Three of these in every dispensing robot, 1,200 a year, hold a stepper motor behind a belt axis and let the fitter tension the belt. The motor is NEMA 23: 57 mm square, a 38.1 mm pilot, four 5 mm holes on a 47.14 mm square in a 4.5 mm flange. Centred on the shaft, the axis housing offers an opening 29 mm long and 24 mm wide for the pulley and four M4 threads on 76 x 16 mm, the long way lying along the belt; the belt pulls with up to 135 N, 18 mm in front of the housing's face, and its length calls for 2 mm of adjustment either way.

The motor's holes and the housing's threads don't coincide, and the motor has to slide, so a plate goes between them. It is 92 x 57 mm, no wider than the motor, and milled from 6 mm 6061.

Its 38.2 mm bore centres the pilot, with a chamfer to lead it in. The motor screws enter from behind into M4 threads in the plate; a 10 mm screw passes the 4.5 mm flange and finds 5.5 mm of thread. A thicker plate would give more, but it would move the belt further out on the shaft. At 6 mm the belt pulls 24 mm from the motor's flange.

Four slots, 9.5 x 4.5 mm, give 2.5 mm of movement either way. They lie beyond the motor's sides, so their screws can be reached with the motor fitted. The belt's tilting moment is 135 x 18 = 2.4 N m, about 32 N across the 76 mm spacing.

CAD program (build123d, mm):

```python
"""Motor mount. The shaft's axis is z and the belt runs along x; the motor's flange lies on z = 0 and the housing's face on z = 6."""

import math
from build123d import *

UP = (0, 0, 1)
RIGHT = (1, 0, 0)
BACK = (0, 1, 0)
BOTH = (-1, 1)
PITCH = {3: 0.5, 4: 0.7, 5: 0.8, 6: 1, 8: 1.25, 12: 1}  # M12 x 1 is a fine thread
CORE = {3: 2.5, 4: 3.3, 5: 4.2, 6: 5, 8: 6.8, 12: 11}
CLEAR = {3: 3.4, 4: 4.5, 5: 5.5, 6: 6.6, 8: 9}
MOTOR_W = 57
MOTOR_HOLES = 47.14
MOTOR_PILOT = 38.1
MOUNT_L, MOUNT_T, MOUNT_HOLES, TENSION = 92, 6, (76, 16), 5


def facing(point, way):
    """A place whose +z points along way."""
    return Plane(origin=point, z_dir=way).location


def grid(across, along, x=0, y=0):
    """The four corners of a hole pattern about x, y."""
    return [(x + i * across / 2, y + j * along / 2) for i in BOTH for j in BOTH]


def outline(points, *holes):
    """A sketch through (x, y) corners; a third number rounds that corner."""
    with BuildSketch() as sketch:
        Polygon(*(p[:2] for p in points), align=None)
        for radius in sorted({p[2] for p in points if len(p) > 2}):
            corners = [p[:2] for p in points if p[2:] == (radius,)]
            fillet([v for v in sketch.vertices() if any(math.dist(c, (v.X, v.Y)) < 1e-6 for c in corners)], radius)
        for hole in holes:
            add(outline(hole), mode=Mode.SUBTRACT)
    return sketch.sketch


def pads(spots, w, h, r=0):
    """A sketch of rounded rectangles; slots where r is half the smaller side."""
    with BuildSketch() as sketch:
        with Locations(*spots):
            if 2 * r >= min(w, h):
                SlotOverall(max(w, h), min(w, h), rotation=90 * (h > w))
            elif r:
                RectangleRounded(w, h, r)
            else:
                Rectangle(w, h)
    return sketch.sketch


def slab(sketch, axis, start, end, mode=Mode.ADD, taper=0):
    """Extrudes a sketch along x (drawn in y, z), y (drawn in x, z) or z."""
    plane = {"x": Plane.YZ.offset(start), "y": Plane.XZ.offset(-start), "z": Plane.XY.offset(start)}[axis]
    way = Vector({"x": RIGHT, "y": BACK, "z": UP}[axis]) * math.copysign(1, end - start)
    faces = [f if f.normal_at().dot(way) > 0 else -f for f in (plane * sketch).faces()]
    extrude(faces, amount=abs(end - start), taper=taper, mode=mode)


def boss(points, way, d, length, mode=Mode.ADD, tip=None):
    with Locations(*(facing(p, way) for p in points)):
        if tip is None:
            Cylinder(d / 2, length, align=(Align.CENTER, Align.CENTER, Align.MIN), mode=mode)
        else:
            Cone(d / 2, tip / 2, length, align=(Align.CENTER, Align.CENTER, Align.MIN), mode=mode)


def drill(points, way, d, depth):
    boss(points, way, d, depth, Mode.SUBTRACT)


def tap(points, way, m, depth, through=False):
    """Tapped holes; a blind one is drilled three pitches deeper."""
    drill(points, way, m, depth)
    if not through:
        drill(points, way, CORE[m], depth + 3 * PITCH[m])


def turned(profile, mode=Mode.ADD):
    """Revolves (radius, z) corners about z."""
    revolve((Plane.XZ * outline(profile)).faces(), Axis.Z, mode=mode)


with BuildPart() as mount:
    slab(pads([(0, 0)], MOUNT_L, MOTOR_W, 4), "z", 0, MOUNT_T)
    bore = MOTOR_PILOT / 2 + 0.05  # NEMA 23 pilot
    turned([(0, 0), (bore + 0.5, 0), (bore, 0.5), (bore, MOUNT_T), (0, MOUNT_T)], Mode.SUBTRACT)
    tap([(x, y, 0) for x, y in grid(MOTOR_HOLES, MOTOR_HOLES)], UP, 4, MOUNT_T, through=True)
    slab(pads(grid(*MOUNT_HOLES), CLEAR[4] + TENSION, CLEAR[4], CLEAR[4] / 2), "z", 0, MOUNT_T, Mode.SUBTRACT)

result = mount.part
```
